Middle housing of a servo motor. Datum: axis and front end; z rearward, y up, right-handed.

- End shields: 120 h7 spigots, 6 long, with O-rings; faces 121 apart; M6 screws at (57.5, 35) and its quarter turns.
- Stator: 120.09 diameter from z 23 to 95, put in from the front; its rear end is 118 diameter. It passes on 23.3 N m, also when the frame is hot, through a 4 mm dowel on top at z 76.5. It is potted in place.
- Top: three 2.3 mm leads at z 109, x −7.8 to 1.2; a plug 4.2 × 3.8 at z 111, x 8.
- Connector box, y 65: M3 at x ±14.7, z 75.3, 104.7 and 113.5. Bare M4 earth point at z 85.
- Sides flush with 130 mm square neighbours; a radius of 8 mm free about the axes of the mounting bolts at (±51.3, ±51.3).
- Sheds about 200 W; IP67; 12,000 a year.

Heat has to leave through a body whose section can stay the same from end to end, so this is a 6063-T6 extrusion, sawn, bored and milled. Fins stand at 6 mm pitch. Their grooves stay outside a 62.8 mm radius, which leaves 2.8 mm of wall round the 120 mm bore, and are only 2 deep over the M6 screws.

Both spigot seats and the stator's seat are bored in one chucking, so they share an axis. A 119.2 mm shoulder at z 95 stops the stack but lets its 118 mm end pass. A groove 0.5 deep in the bore, with 2.3 mm of wall behind it, gives the potting a hold lengthwise.

Recessed corners clear the mounting bolts. A slot 23 × 12 passes the leads and the plug together. The earth point is a 10 mm spot face, masked from the paint. The front four of the box's M3 holes go through and need sealing; the rear pair is blind.

CAD program (build123d, mm):

```python
"""Frame. z = 0 is its front end; a station (AT_...) is a distance behind the motor's mounting face, which lies 12 mm in front of that end."""

from functools import cache
from math import cos, radians, sin
from build123d import *

PITCH = {2: 0.4, 3: 0.5, 4: 0.7, 5: 0.8, 6: 1.0}
SIZE = 130
FLANGE_T = 12
HALF = SIZE / 2
TIE = (57.5, 35)  # the M6 frame screws, one in the long end of each side
TIE_THREAD = 18
FRAME_L, BORE, EXTRUDED_BORE, LEDGE_D = 121, 120, 118.4, 119.2
RECESS = [(HALF, 42), (49, 42), (39.5, 51.5), (38, HALF)]  # one corner, from the side to the top
SIDE_GROOVES, FIN_PITCH, SIDE_GROOVE_W, FIRST_GROOVE = 13, 6, 3.6, 38
ROOT_R, DEEPEST, SHALLOW = 62.8, 9, 2  # grooves stay outside ROOT_R, and are shallow over a screw
TOP_GROOVES, TOP_GROOVE_W = [(34.3, 5), (29.5, 5), (-32.5, SHALLOW), (-37.5, SHALLOW)], 2.6  # place, depth
SERRATION_PITCH, SERRATION = 1.8, 0.6
LEAD_SLOT, LEAD_SLOT_R, AT_LEAD_SLOT = (23, 12), 3.2, 120.3  # the phase leads come out and the link plug goes in through it
AT_EARTH, EARTH_SEAT = 97, (10, 0.3)  # a spot face, masked from the paint: diameter, depth
STEP_THREAD = 4.8  # blind; the four holes of the power screws are tapped through and sealed
DOWEL_HOLE = 3.98
AT_DOWEL = 88.5
AT_RESIN_KEY = 26  # a groove in the bore, in which the potting holds the stator forward
STEP_SCREW = 23.5
PLATE_HOLES = 29.4
AT_FRAME = FLANGE_T
AT_POWER = 102
SHEETS = 144
SHEET_T = 0.5
AT_STACK = 35
STACK_L = SHEETS * SHEET_T
HIGH = (Align.CENTER, Align.CENTER, Align.MAX)
QUARTERS = (0, 90, 180, 270)


def turned(point, angle):
    x, y = point
    return x * cos(radians(angle)) - y * sin(radians(angle)), x * sin(radians(angle)) + y * cos(radians(angle))


def square_of(side, x=0, y=0):
    return [(x + i * side / 2, y + j * side / 2) for i, j in ((1, 1), (-1, 1), (-1, -1), (1, -1))]


TIES = [turned(TIE, a) for a in QUARTERS]
STEP_SCREWS = [(-STEP_SCREW, side * PLATE_HOLES / 2) for side in (1, -1)]
POWER_HOLES, STEP_HOLES = ([(y, AT_POWER - AT_FRAME - x) for x, y in screws] for screws in (square_of(PLATE_HOLES), STEP_SCREWS))


def section(*points):
    """Half section (radius, z) for a revolve about z."""
    with BuildSketch(Plane.XZ) as sketch:
        Polygon(*points, align=None)
    return sketch.sketch


def level(z):
    return Plane.XY.offset(z)


def upright(y):
    """A plane at height y that looks up; on it, x is x and y is -z."""
    return Plane((0, y, 0), x_dir=(1, 0, 0), z_dir=(0, 1, 0))


def tapped(size, thread, drilled):
    """Blind tapped holes, down from the current locations."""
    Cylinder(size / 2, thread, align=HIGH, mode=Mode.SUBTRACT)
    Cylinder((size - PITCH[size]) / 2, drilled, align=HIGH, mode=Mode.SUBTRACT)


def bored(d, depth):
    """Plain holes, down from the current locations."""
    Cylinder(d / 2, depth, align=HIGH, mode=Mode.SUBTRACT)


def facing_front(points, z):
    return [Pos(x, y, z) * Rot(180, 0, 0) for x, y in points]


def facing_rear(points, z):
    return [Pos(x, y, z) for x, y in points]


def facing_up(points, y):
    return [Pos(x, y, z) * Rot(-90, 0, 0) for x, z in points]


def cross_outline(z=0):
    """The outline that flange, frame and brake housing share: a square with four recessed corners."""
    with BuildSketch(level(z)) as sketch:
        Polygon(*[turned(p, a) for a in QUARTERS for p in RECESS], align=None)
        fillet(sketch.vertices(), 1)
    return sketch.sketch


@cache
def frame_section():
    with BuildSketch() as sketch:
        add(cross_outline())
        for half_turn in (0, 180):
            for k in range(SIDE_GROOVES):
                y = FIRST_GROOVE - k * FIN_PITCH
                root = (ROOT_R**2 - max(abs(y) - SIDE_GROOVE_W / 2, 0) ** 2) ** 0.5
                depth = SHALLOW if abs(y - TIE[1]) < FIN_PITCH else min(round(HALF - root, 1), DEEPEST)
                with Locations(Rot(0, 0, half_turn) * Pos(HALF, y)):
                    RectangleRounded(2 * depth, SIDE_GROOVE_W, 1.2, mode=Mode.SUBTRACT)
            for x, depth in TOP_GROOVES:
                with Locations(Rot(0, 0, half_turn) * Pos(x, HALF)):
                    RectangleRounded(TOP_GROOVE_W, 2 * depth, 1, mode=Mode.SUBTRACT)
        fillet([v for v in sketch.vertices() if max(abs(v.X), abs(v.Y)) > HALF - 0.01 and -36.5 < (v.Y * v.X / HALF if abs(v.X) > abs(v.Y) else -v.X * v.Y / HALF) < 40.5], 0.6)
        for start, end in zip(RECESS, RECESS[1:]):
            face = Edge.make_line(start, end)
            count = int((face.length - 1.5) / SERRATION_PITCH)
            spots = [face.position_at(0.5 + (k - (count - 1) / 2) * SERRATION_PITCH / face.length) for k in range(count)]
            slope = Vector(1, 0).get_signed_angle(face.tangent_at(0), Vector(0, 0, 1))
            with Locations(*[Rot(0, 0, a) * Pos(p) * Rot(0, 0, slope) for a in QUARTERS for p in spots]):
                RegularPolygon(SERRATION, 4, mode=Mode.SUBTRACT)
        Circle(EXTRUDED_BORE / 2, mode=Mode.SUBTRACT)
    return sketch.sketch


LEDGE_AT = AT_STACK + STACK_L - AT_FRAME
RESIN_KEY = [(BORE / 2 + depth, AT_RESIN_KEY - AT_FRAME + along) for depth, along in ((0, 0), (0.5, 1.5), (0.5, 4.5), (0, 6))]
FRAME_BORE = [(BORE / 2 + 0.5, 0), (BORE / 2, 1), *RESIN_KEY, (BORE / 2, LEDGE_AT - 3), (BORE / 2 + 0.5, LEDGE_AT - 1.5), (BORE / 2 + 0.5, LEDGE_AT), (LEDGE_D / 2, LEDGE_AT),
              (LEDGE_D / 2, LEDGE_AT + 2), (BORE / 2, LEDGE_AT + 4), (BORE / 2, FRAME_L - 1), (BORE / 2 + 0.5, FRAME_L)]

with BuildPart() as part:
    extrude(frame_section(), FRAME_L)
    revolve(section((0, 0), *FRAME_BORE, (0, FRAME_L)), Axis.Z, mode=Mode.SUBTRACT)
    with Locations(*facing_front(TIES, 0), *facing_rear(TIES, FRAME_L)):
        tapped(6, TIE_THREAD, TIE_THREAD + 3)
    with BuildSketch(upright(HALF)):
        with Locations((0, AT_FRAME - AT_LEAD_SLOT)):
            RectangleRounded(*LEAD_SLOT, LEAD_SLOT_R)
        with Locations((0, AT_FRAME - AT_DOWEL)):
            Circle(DOWEL_HOLE / 2)
        with Locations((0, AT_FRAME - AT_EARTH)):
            Circle(4 / 2)
    extrude(amount=-10, mode=Mode.SUBTRACT)
    with Locations(*facing_up([(0, AT_EARTH - AT_FRAME)], HALF)):
        bored(*EARTH_SEAT)
    with Locations(*facing_up(POWER_HOLES, HALF)):
        bored(3, 10)
    with Locations(*facing_up(STEP_HOLES, HALF)):
        tapped(3, STEP_THREAD, STEP_THREAD + 0.8)

result = part.part
```
